Our robot cell's electrical cabinet needs the side wall that holds its door.

Measure from the wall's front edge and from the deck. In front it meets a panel with an 18 mm inward flange. The rear wall's inner face is 604 mm back. The roof's underside is 893 mm up as far as 389 mm back, then falls at 45° to 678 mm at the rear.

The door is 98 to 588 mm back and 45 to 858 mm up. Its upper rear corner is cut at 45°, from 387 back/858 up to 582/663. A 10 mm wide foam seal is glued inside round the door's outline.

Fixings: two M5 cleats at 50 and 542 back, 16 up; hinge leaves with M4 screws 81 back, at 140 ± 14 and 695 ± 14 up; a 20 mm high rating plate with M4 screws at 172 and 216 back, 877 up; inside, a welded M6 stud for the cabinet's earth lead at 72 back, 275 up.

The door weighs a few kilograms. Edges get handled, and the deburring drum takes only 300 mm. Build rate: 300 yearly.

Most of this wall is opening, so what matters is the frame left round the door. 2 mm DC01 is stiff enough once it is welded to its neighbours in front, above and behind, and screwed to the cleats below. It is laser cut and has a single fold: an 18 mm return at the front, for spot welding to the panel's flange.

The opening follows the door with a 2 mm gap. That leaves 96 mm in front, where the hinges pull, 33 mm above for the rating plate, 24 mm along the slope and 14 mm at the rear. The rear strip is the narrowest, and still gives the seal 8 mm to stick to.

The roof edge is cut to the slope with 2 mm radii at its corners, so it follows the bent sheet that closes it. Hinge and plate holes are 4.5 mm, cleat holes 5.5 mm. The earth stud is welded on after folding and needs no hole, so the program leaves it out.

At 893 mm high it cannot be tumbled; the edges are brushed 0.3 mm in the flat before folding.

The part in CadQuery (millimetres):

```python
"""Cabinet door side, drawn where it stands in the cell: x runs to the rear from the wall's front edge at x = 78, the deck is at z = 125, and the outside at y = -165."""

import math
import cadquery as cq

EDGE_BREAK = 0.3  # on cut edges that a hand meets, where the piece is too large for the tumbler
CLEAR = {3: 3.4, 4: 4.5, 5: 5.5, 6: 6.6, 8: 9, 10: 11, 12: 13.5, 16: 17.5}
DECK_Z = 125
REAR_X = 684
CABINET_HALF = 165
ROOF_Z = 1020
SEAMS = (-128, 78)
SLOPE_X = 468  # the roof falls at 45 degrees from here
SHEET, BEND_R, RETURN = 2, 2, 18
DOOR_X = (176, 666)
DOOR_TOP = 983
DOOR_GAP = 2
DOOR_MARGIN = 16
DOOR_BOTTOM = 170
HINGE_Z = (265, 820)
HINGE_L = 46
HINGE_W = 23
RATING_PLATE, RATING_PLATE_AT = (56, 20, 1), (272, 1002)
CLEAT = 25
CLEAT_X = (-230, 128, 620)

WALL_TOP = ROOF_Z - SHEET
SLOPE_Z = ROOF_Z - (REAR_X - SLOPE_X)
MITRE = math.tan(math.radians(22.5))  # shift of a 45 degree corner for each millimetre inward
CLEAT_Z = DECK_Z + CLEAT - 9
HINGE_X = DOOR_X[0] - DOOR_GAP / 2
HINGE_SCREWS = [(HINGE_W - 7, y) for y in (-HINGE_L / 2 + 9, HINGE_L / 2 - 9)]
RATING_SCREWS = [(6 - RATING_PLATE[0] / 2, 0), (RATING_PLATE[0] / 2 - 6, 0)]


def door_outline(grow=0):
    """As (x, z): its clipped corner runs parallel to the roof's slope."""
    (x0, x1), top = (DOOR_X[0] - grow, DOOR_X[1] + grow), DOOR_TOP + grow
    line = SLOPE_X + ROOF_Z - (DOOR_MARGIN + 12 - grow) * math.sqrt(2)
    step = x1 - 3 * SHEET + grow * (MITRE - 1)
    return [(x0, DOOR_BOTTOM - grow), (x1, DOOR_BOTTOM - grow), (x1, line - step), (step, line - step), (line - top, top), (x0, top)]


def through(sketch):
    """A cutter from the cabinet's middle out through the door side."""
    return sketch.extrude(CABINET_HALF + 1)


def cabinet_side():
    """The side with the door."""
    front, rear = SEAMS[1], REAR_X - SHEET
    outside, inside = -CABINET_HALF, SHEET - CABINET_HALF
    end = RETURN - CABINET_HALF
    mid_z = (DECK_Z + WALL_TOP) / 2

    # bent sheet with its front return
    side = (
        cq.Workplane("XY", origin=(0, 0, DECK_Z))
        .polyline([(front, end), (front, outside), (rear, outside), (rear, inside), (front + SHEET, inside), (front + SHEET, end)])
        .close()
        .extrude(WALL_TOP - DECK_Z)
    )
    side = side.edges(cq.selectors.NearestToPointSelector((front, outside, mid_z))).fillet(BEND_R + SHEET)
    side = side.edges(cq.selectors.NearestToPointSelector((front + SHEET, inside, mid_z))).fillet(BEND_R)

    # sloping corner under the roof
    slope_x, slope_z = SLOPE_X - SHEET * MITRE, SLOPE_Z - SHEET * MITRE
    side = side.cut(through(
        cq.Workplane("XZ")
        .polyline([(slope_x - 9, WALL_TOP + 9), (rear + 9, slope_z - 9), (rear + 9, WALL_TOP + 9)])
        .close()
    ))
    side = (
        side.edges("|Y")
        .edges(cq.selectors.BoxSelector((slope_x - 1, outside - 1, slope_z - 1), (rear + 1, inside + 1, WALL_TOP + 1)))
        .fillet(BEND_R)
    )

    # door opening
    side = side.cut(through(cq.Workplane("XZ").polyline(door_outline(DOOR_GAP)).close()))

    # screw holes for the cleats, the hinges and the rating plate
    cleats = [(x, CLEAT_Z) for x in CLEAT_X[1:]]
    hinges = [(HINGE_X - x, z + dz) for z in HINGE_Z for x, dz in HINGE_SCREWS]
    rating = [(RATING_PLATE_AT[0] + x, RATING_PLATE_AT[1] + z) for x, z in RATING_SCREWS]
    side = side.cut(through(cq.Workplane("XZ").pushPoints(cleats).circle(CLEAR[5] / 2)))
    return side.cut(through(cq.Workplane("XZ").pushPoints(hinges + rating).circle(CLEAR[4] / 2)))


def is_cut(edge):
    """The sheet's cut outline on both faces, without round holes, edges across the thickness and bend lines."""
    if edge.IsClosed() or abs(edge.Length() - SHEET) < 0.01:
        return False
    at = edge.Center()
    bend = BEND_R + SHEET + 0.1
    on_bend = at.x < SEAMS[1] + bend and at.y < -CABINET_HALF + bend
    return not (on_bend and DECK_Z + 1 < at.z < WALL_TOP - 1)


result = cabinet_side().edges().filter(is_cut).chamfer(EDGE_BREAK)
```
